- **Job:** keep a slender compression spring from buckling inside a robot's balancing cylinder.
- **Spring:** 106 mm outside, 13 mm wire, 700 mm free. It works between 580 and 364 mm, greased. Its rear seat lies 26 mm behind this part's foot.
- **Inside it:** a chromed rod of 40 mm, which moves with this part.
- **Foot:** it stands on a piston's flat nose, 79 mm across. Two M6 screws come through the piston on a 62 mm circle and reach 16 mm past the nose. Two 6 mm air holes lie on the same circle, a quarter turn away; air from them must get out into the spring room.
- **Ahead:** at full stroke a gland stands 321 mm from the foot.
- **Assembly:** the spring is slid on from the front.
- **Number:** 300 a year.

At 700 mm free on a mean diameter of 93 mm, the spring is 7.5 diameters long and would bow sideways. A sleeve inside it stops that. The coils rub along it at every stroke, so I use acetal, which slides well on greased steel and doesn't score the rod. It is turned from bar.

The spring's inside is 80 mm, and the sleeve is 78 mm. The bore is 41 mm round the 40 mm rod. The wall of 18.5 mm has room for M6 threads, 18 mm deep.

At 280 mm long it clears the gland by 41 mm at full stroke. When the spring is longest, 274 mm of it stands out beyond the tip; unloaded, that piece would be 3.6 diameters long. The last 30 mm taper to 70 mm, so that the coils slide on.

Two 6 mm holes in the foot meet 5 mm cross holes, which lead the piston's air out to the sides.

CAD program (build123d, mm):

```python
"""Spring guide."""

import math
from typing import NamedTuple
from build123d import *

SHOULDER_OUT, SHOULDER_UP = 400, 621.5
GROUND = Location()
STOCK = 4  # on the machined faces of castings
FLAT_CORNER = 10
DRILL_POINT = math.tan(math.radians(31))  # of a 118 degree drill, for each mm of radius
PITCH = {3: 0.5, 4: 0.7, 5: 0.8, 6: 1, 8: 1.25, 10: 1.5, 12: 1.75, 16: 2, 20: 2.5}
TAP_DRILL = {3: 2.5, 4: 3.3, 5: 4.2, 6: 5, 8: 6.8, 10: 8.5, 12: 10.2, 16: 14, 20: 17.5}
CLEARANCE = {3: 3.4, 4: 4.5, 5: 5.5, 6: 6.6, 8: 9, 10: 11, 12: 13.5, 16: 17.5}
COUNTERBORE = {4: 8, 5: 10, 6: 11, 8: 15, 10: 18, 12: 20, 16: 26}
CUT = Mode.SUBTRACT


def up(z, x=0, y=0):
    return Plane((x, y, z), (1, 0, 0), (0, 0, 1))


def down(z, x=0, y=0):
    return Plane((x, y, z), (1, 0, 0), (0, 0, -1))


def right(x, y=0, z=0):
    return Plane((x, y, z), (0, 1, 0), (1, 0, 0))


def left(x, y=0, z=0):
    return Plane((x, y, z), (0, -1, 0), (-1, 0, 0))


def flipped(plane):
    return Plane(plane.origin, -plane.x_dir, -plane.z_dir)


def polar(r, angle):
    return r * math.cos(math.radians(angle)), r * math.sin(math.radians(angle))


def ring(pcd, count, start=0):
    return [polar(pcd / 2, start + 360 * k / count) for k in range(count)]


def box(u0, u1, v0, v1, r=0):
    return [(u0, v0, r), (u1, v0, r), (u1, v1, r), (u0, v1, r)]


CENTRE = [(0, 0)]


class Bore(NamedTuple):
    """A round seat or spot face, with its floor on the plane."""
    plane: Plane
    d: float
    depth: float
    cored: float = 0  # open already to this diameter
    lead: float = 0  # chamfer at the mouth: the seat is a fit


class Flat(NamedTuple):
    """A milled pad, with its floor on the plane."""
    plane: Plane
    length: float
    width: float
    depth: float = STOCK + 1
    open: bool = False  # free all round
    corner: float = FLAT_CORNER


class Holes(NamedTuple):
    """Drilled holes, with their mouths on the plane."""
    plane: Plane
    spots: list
    d: float
    depth: float
    tapped: float = 0  # depth of the thread
    counterbore: float = 0
    sunk: float = 0
    through: bool = False
    reamed: bool = False


class Bolts(NamedTuple):
    """A set of screws, with their heads bearing on the plane."""
    size: int
    length: float
    plane: Plane
    spots: list
    grip: float
    frame: Location = GROUND
    standard: str = "ISO4762"

    def clear(self, sunk=0, plane=None, grip=None):
        return Holes((plane or self.plane).offset(sunk), self.spots, CLEARANCE[self.size], (grip or self.grip) + sunk,
                     counterbore=COUNTERBORE[self.size] if sunk else 0, sunk=sunk, through=True)

    def tapped(self, through=0, plane=None):
        thread = through or math.ceil(self.length - self.grip + 2 * PITCH[self.size])
        return Holes(plane or self.plane.offset(-self.grip), self.spots, self.size, through or thread + math.ceil(2 * PITCH[self.size]), thread, through=bool(through))

    def places(self):
        return [self.frame * self.plane.location * Pos(*spot) for spot in self.spots]


def seen_from(at, feature):
    """A feature in the frame of a piece that stands on the plane at."""
    return feature._replace(plane=Plane(at.location.inverse() * feature.plane.location))


def outline(points, plane=Plane.XY):
    """A sketch through (u, v) or (u, v, corner radius)."""
    with BuildSketch(plane) as sketch:
        Polygon(*[p[:2] for p in points], align=None)
        for u, v, *r in points:
            if r and r[0]:
                fillet(sketch.vertices().sort_by_distance((u, v, 0))[0], r[0])
    return sketch.sketch


def slab(points, plane, z0, z1, mode=Mode.ADD):
    return extrude(outline(points, plane.offset(z0)), z1 - z0, dir=plane.z_dir, mode=mode)


def turned(profile, plane=Plane.XY, mode=Mode.ADD):
    """Revolves (radius, height[, corner radius]) about the plane's z."""
    return revolve(outline(profile, Plane(plane.origin, plane.x_dir, -plane.y_dir)), Axis(plane.origin, plane.z_dir), mode=mode)


def cutters(feature):
    """The room that a bore, a flat or a set of holes takes out."""
    f = feature
    if isinstance(f, Flat):
        return [slab(box(-f.length / 2, f.length / 2, -f.width / 2, f.width / 2, f.corner), f.plane, 0, f.depth, Mode.PRIVATE)]
    if isinstance(f, Bore):
        r = f.d / 2
        mouth = [(r, f.depth - f.lead), (r + f.lead, f.depth)] if f.lead else [(r, f.depth)]
        return [turned([(0, 0), (r, 0), *mouth, (0, f.depth)], f.plane, Mode.PRIVATE)]
    r = (TAP_DRILL[f.d] if f.tapped else f.d) / 2
    profile = [(r, -f.depth), (0, -f.depth - (0 if f.through else r * DRILL_POINT)), (0, 0)]
    if f.sunk:
        profile += [(f.counterbore / 2, 0), (f.counterbore / 2, -f.sunk), (r, -f.sunk)]
    elif 0 < f.tapped < f.depth:
        profile += [(f.d / 2, 0), (f.d / 2, -f.tapped), (r, -f.tapped)]
    else:
        profile = [(f.d / 2, -f.depth), *profile[1:], (f.d / 2, 0)]
    hole = turned(profile, mode=Mode.PRIVATE)
    return [f.plane.location * Pos(*spot) * hole for spot in f.spots]


def machine(*features):
    """Cuts the features from the piece that is being built: first the seats, then the holes."""
    for kinds in ((Bore, Flat), Holes):
        rooms = [room for f in features if isinstance(f, kinds) for room in cutters(f)]
        if rooms:
            add(rooms, mode=CUT)


BALANCER_SIDE = 160
TRUNNION_Y = 344
PIN_BACK = 240
TRUNNION = Vector(BALANCER_SIDE, TRUNNION_Y, SHOULDER_UP)
ROD_PIN = Vector(BALANCER_SIDE, PIN_BACK - SHOULDER_OUT, SHOULDER_UP)  # at dead centre with the arm upright; the cylinder then lies level
BALANCER = Plane(TRUNNION, (1, 0, 0), ROD_PIN - TRUNNION)
SHELL_FRONT = 345
END_PLATE = 20
SPRING_LENGTH, SPRING_STEP = 580, 3  # each spring sits a step further forward than the one round it, and is centred by it
SPRING_GUIDE_D, SPRING_GUIDE_BORE, SPRING_GUIDE_LENGTH, SPRING_GUIDE_PCD = 78, 41, 280, 62
PLATE_BACK = SHELL_FRONT + END_PLATE
PISTON_FACE, PISTON_THICK, PISTON_NOSE = PLATE_BACK + SPRING_STEP - SPRING_LENGTH, 20, 32
SPRING_GUIDE_AT = up(PISTON_FACE + PISTON_NOSE)
SPRING_GUIDE_SCREWS = Bolts(6, 50, flipped(SPRING_GUIDE_AT).offset(34), ring(SPRING_GUIDE_PCD, 2, 90), 34, BALANCER.location)
PISTON_VENTS = Holes(up(PISTON_NOSE), ring(SPRING_GUIDE_PCD, 2), 6, PISTON_NOSE + PISTON_THICK, through=True)
SPRING_GUIDE_SIDE = [(SPRING_GUIDE_D / 2 - 4, SPRING_GUIDE_LENGTH), (SPRING_GUIDE_D / 2, SPRING_GUIDE_LENGTH - 30), (SPRING_GUIDE_D / 2, 0)]  # the coils slide on over a taper
SPRING_GUIDE_INSIDE = [(SPRING_GUIDE_BORE / 2 + 1, SPRING_GUIDE_LENGTH), (SPRING_GUIDE_BORE / 2, SPRING_GUIDE_LENGTH - 1), (SPRING_GUIDE_BORE / 2, 0)]
SPRING_GUIDE_THREADS = seen_from(SPRING_GUIDE_AT, SPRING_GUIDE_SCREWS.tapped())
SPRING_GUIDE_VENTS = [Holes(down(0), PISTON_VENTS.spots, PISTON_VENTS.d, 20),  # they lead the piston's vents out to the sides
                      *[Holes(side(0, 0, 14).offset(SPRING_GUIDE_D / 2), CENTRE, 5, SPRING_GUIDE_D / 4, through=True) for side in (right, left)]]

with BuildPart() as guide:
    turned([*SPRING_GUIDE_SIDE, *SPRING_GUIDE_INSIDE[::-1]])
    machine(SPRING_GUIDE_THREADS, *SPRING_GUIDE_VENTS)

result = guide.part
```
